We need a piece that joins a crawler's wheel to its axle, and keeps sewer grit away from the shaft seals just behind it. Take the axle's shoulder as zero; distances are in mm.

Outward, the axle's seat is 12 across and 22.5 long, with a 4 mm key, and a 20 mm washer clamps the piece from its end. The wheel's web lies 19 outward and has a 22 bore to centre it.

Inward, a fixed bearing carrier, 38 across, reaches to 1 from the shoulder. Its 60 mm flange begins 34 inward. The seals sit in the carrier's end.

The wheel can bring 220 N, upward or sideways at its 100 mm radius, and 15 N m of torque. Water and silt will get in whatever you do, so they must also get out. Yearly need: 600.

I make hub and grit shield in one, turned from 316 stainless since it stands in sewage. It is 44 mm across and 55 mm long.

The outward end is solid round the 12 mm bore, with a broached keyway. Its pilot, 21.95 across and 4 long, centres the wheel, and four M5 threads on a 33 mm circle hold it. At 15 N m each screw carries 15/0.0165/4 = 227 N across its axis, and a side load of 22 N m pulls two of them with some 330 N each. The pilot's end stands 0.5 mm beyond the axle, so the washer presses on the hub.

Inward, a skirt with a 39 mm bore reaches 31 mm over the carrier. It leaves 0.5 mm all round and 2 mm to the flange, so grit has to pass a narrow gap to reach the seals. Six 4 mm holes round the skirt let water and silt drain; wherever the wheel stops, one is within 30° of the bottom.

The part in FreeCAD (millimetres):

```python
"""Hub spacer. Its origin is on the axis at the skirt's open end, with z outward, so the axle's shoulder lies at z = 32.
The _X values are stations counted from the crawler's middle, where that shoulder is at 102."""

import math
import FreeCAD as App
import Part
from FreeCAD import Vector

PITCH = {2: 0.4, 3: 0.5, 4: 0.7, 5: 0.8, 6: 1, 8: 1.25}
DRILL_POINT = 140
LEAD_IN = 0.5
KEY_W = 4
KEY_RISE = 1.8
HUB_D, HUB_X, HUB_SEAT_X, HUB_FACE_X, HUB_PILOT_D, HUB_PILOT_H = 44, 70, 102, 121, 22, 4
HUB_SEAM_X, HUB_SEAM = 85, (1, 0.5)
HUB_DRAIN_X, HUB_DRAIN_D, HUB_DRAINS = 91, 4, 6
WHEEL_BOLT_R = 16.5
SEAT_D = 12
CARRIER_D = 38


def revolved(points):
    """Round solid about z from (radius, z) corners."""
    corners = [Vector(r, 0, z) for r, z in points]
    face = Part.Face(Part.makePolygon(corners + corners[:1]))
    return face.revolve(Vector(0, 0, 0), Vector(0, 0, 1), 360)


def tapped(size, depth):
    """Cutter for a tapped hole that goes down from the origin."""
    r, (core, deep) = size / 2, pilot(size, depth)
    tip = core / 2 / math.tan(math.radians(DRILL_POINT / 2))
    return revolved([(0, 0), (r, 0), (r, -depth), (core / 2, -depth), (core / 2, -deep), (0, -deep - tip)])


def pilot(size, depth):
    """Diameter and depth of the drill that goes ahead of a tap."""
    return round(size - PITCH[size], 2), depth + 1.6 * PITCH[size]


def ring_of(radius, count, start=0):
    return [(radius * math.cos(a), radius * math.sin(a)) for a in (math.radians(start + 360 * k / count) for k in range(count))]


def section(points):
    """Half section of a round piece from (diameter, z) corners; a third number chamfers the corner."""
    corners = [Vector(p[0] / 2, p[1], 0) for p in points]
    half = []
    for i, p in enumerate(points):
        corner = corners[i]
        if len(p) == 3:
            for other in (corners[i - 1], corners[(i + 1) % len(corners)]):
                side = other - corner
                cut = corner + side * (p[2] / side.Length)
                half.append((cut.x, cut.y))
        else:
            half.append((corner.x, corner.y))
    return half


def keyway(length):
    return Part.makeBox(SEAT_D / 2 + KEY_RISE, KEY_W, length, Vector(0, -KEY_W / 2, 0))


def along(start, points):
    """Corners given by their station in the robot, as seen from a piece's own origin at `start`."""
    return [(p[0], round(p[1] - start, 3), *p[2:]) for p in points]


HUB_SEAM_D = HUB_D - 2 * HUB_SEAM[1]
HUB = along(HUB_X, [(CARRIER_D + 1, HUB_X, LEAD_IN), (HUB_D, HUB_X, LEAD_IN), (HUB_D, HUB_SEAM_X), (HUB_SEAM_D, HUB_SEAM_X), (HUB_SEAM_D, HUB_SEAM_X + HUB_SEAM[0]),
                    (HUB_D, HUB_SEAM_X + HUB_SEAM[0]), (HUB_D, HUB_FACE_X, LEAD_IN), (HUB_PILOT_D - 0.05, HUB_FACE_X),
                    (HUB_PILOT_D - 0.05, HUB_FACE_X + HUB_PILOT_H, LEAD_IN), (SEAT_D, HUB_FACE_X + HUB_PILOT_H), (SEAT_D, HUB_SEAT_X, 0.3), (CARRIER_D + 1, HUB_SEAT_X)])
HUB_TAPS = [tapped(5, 11.5).translated(Vector(x, y, HUB_FACE_X - HUB_X)) for x, y in ring_of(WHEEL_BOLT_R, 4, 45)]
HUB_DRAIN_HOLES = [Part.makeCylinder(HUB_DRAIN_D / 2, HUB_D / 2, Vector(x, y, HUB_DRAIN_X - HUB_X), Vector(x, y, 0)) for x, y in ring_of(CARRIER_D / 2, HUB_DRAINS, 30)]

# its skirt shields the seals from grit, and sheds what gets under it through a ring of holes
hub = revolved(section(HUB))
hub = hub.cut(keyway(HUB_FACE_X + HUB_PILOT_H - HUB_X))
for tool in HUB_TAPS + HUB_DRAIN_HOLES:
    hub = hub.cut(tool)

result = hub
Part.show(result)
```
